- Holds the rod end of an air cylinder still, so that the cylinder's body moves a carriage.
- Datum: the plane where the rod's joint bears, on the surface of a flat beam.
- Joint: M10 x 1.25 stud, 22 mm long, axis 27 mm above the beam, with a nut 8.4 mm high. Its body, 24 mm across and 30 long, lies on the cylinder side of the datum; the first 4 mm, which bear on the anchor, are a hexagon only 17 mm across flats.
- Beam: M6 threads 14 and 31 mm from the datum, on the cylinder side, in line with the rod; 12 mm of metal.
- A moving plate passes over the anchor with a groove 25 mm wide, whose floor is 42 mm above the beam.
- Force along the rod: 483 N pushing away from the cylinder, 415 N pulling towards it.
- 500 a year, for indoor use in wood dust.

Both beam screws lie on the joint's side of the datum, so the piece is an L with its foot beneath the joint's body. That body comes down to 15 mm above the beam. A 12 mm foot leaves 3 mm, provided the screw heads are sunk, so the counterbores are 6.5 deep.

The post is also 12 mm thick. With the 8.4 mm nut it uses 20.4 of the stud's 22 mm. It is 22 wide and 39 high, which leaves 1.5 mm at each side of the passing groove and 3 mm above.

A 5.5 mm radius fills the inner corner. Just above it the push has a lever of 9.5 mm: 483 x 9.5 / (22 x 12² / 6) = 8.7 MPa, which is little for 6061-T6. The L outline is milled from plate in one go, and then the foot and the post are drilled. An 11 mm hole lets the stud settle sideways.

CAD program (FreeCAD, mm):

```python
"""Rod anchor. Stands on the beam; the floating joint bears on the face x = 0"""

import math

import FreeCAD as App
import Part
from FreeCAD import Vector

CLEARANCE = {4: 4.5, 5: 5.5, 6: 6.6, 8: 9, 10: 11}
COUNTERBORE = {5: 10, 6: 11}
SINK = {5: 5.5, 6: 6.5}  # depth of a counterbore
SHELF_BACK = 85
BLOCK_H = 40
SEAT_DEPTH = 3
RAIL_Y = SHELF_BACK + BLOCK_H
BEAM_Y = RAIL_Y - SEAT_DEPTH
CYLINDER_Y = 95
ROD_THREAD = 10
ANCHOR_W, ANCHOR_T, ANCHOR_H, ANCHOR_FOOT, ANCHOR_R, ANCHOR_SCREWS_X = 22, 12, 39, 40, 5.5, (14, 31)
UP = Vector(0, 0, 1)
LEFT = Vector(-1, 0, 0)


def drilled(shape, points, out, d, depth):
    return shape.cut([Part.makeCylinder(d / 2, depth, p, -out) for p in points])


def counterbored(shape, points, out, m, through):
    shape = drilled(shape, points, out, CLEARANCE[m], through)
    return drilled(shape, points, out, COUNTERBORE[m], SINK[m])


def side_point(x, z):
    return Vector(x, -ANCHOR_W / 2, z)


arc_start = side_point(ANCHOR_R, ANCHOR_T)
arc_end = side_point(0, ANCHOR_T + ANCHOR_R)
arc_offset = ANCHOR_R * (1 - math.sqrt(0.5))
arc_middle = side_point(arc_offset, ANCHOR_T + arc_offset)

outline = Part.makePolygon([
    arc_end,
    side_point(0, ANCHOR_H),
    side_point(-ANCHOR_T, ANCHOR_H),
    side_point(-ANCHOR_T, 0),
    side_point(ANCHOR_FOOT, 0),
    side_point(ANCHOR_FOOT, ANCHOR_T),
    arc_start,
])
corner = Part.Arc(arc_start, arc_middle, arc_end).toShape()
side = Part.Face(Part.Wire(outline.Edges + [corner]))

anchor = side.extrude(Vector(0, ANCHOR_W, 0))
anchor = counterbored(anchor, [Vector(x, 0, ANCHOR_T) for x in ANCHOR_SCREWS_X], UP, 6, ANCHOR_T)
anchor = drilled(anchor, [Vector(-ANCHOR_T, 0, BEAM_Y - CYLINDER_Y)], LEFT, CLEARANCE[ROD_THREAD], ANCHOR_T)

result = anchor.removeSplitter()
Part.show(result)
```
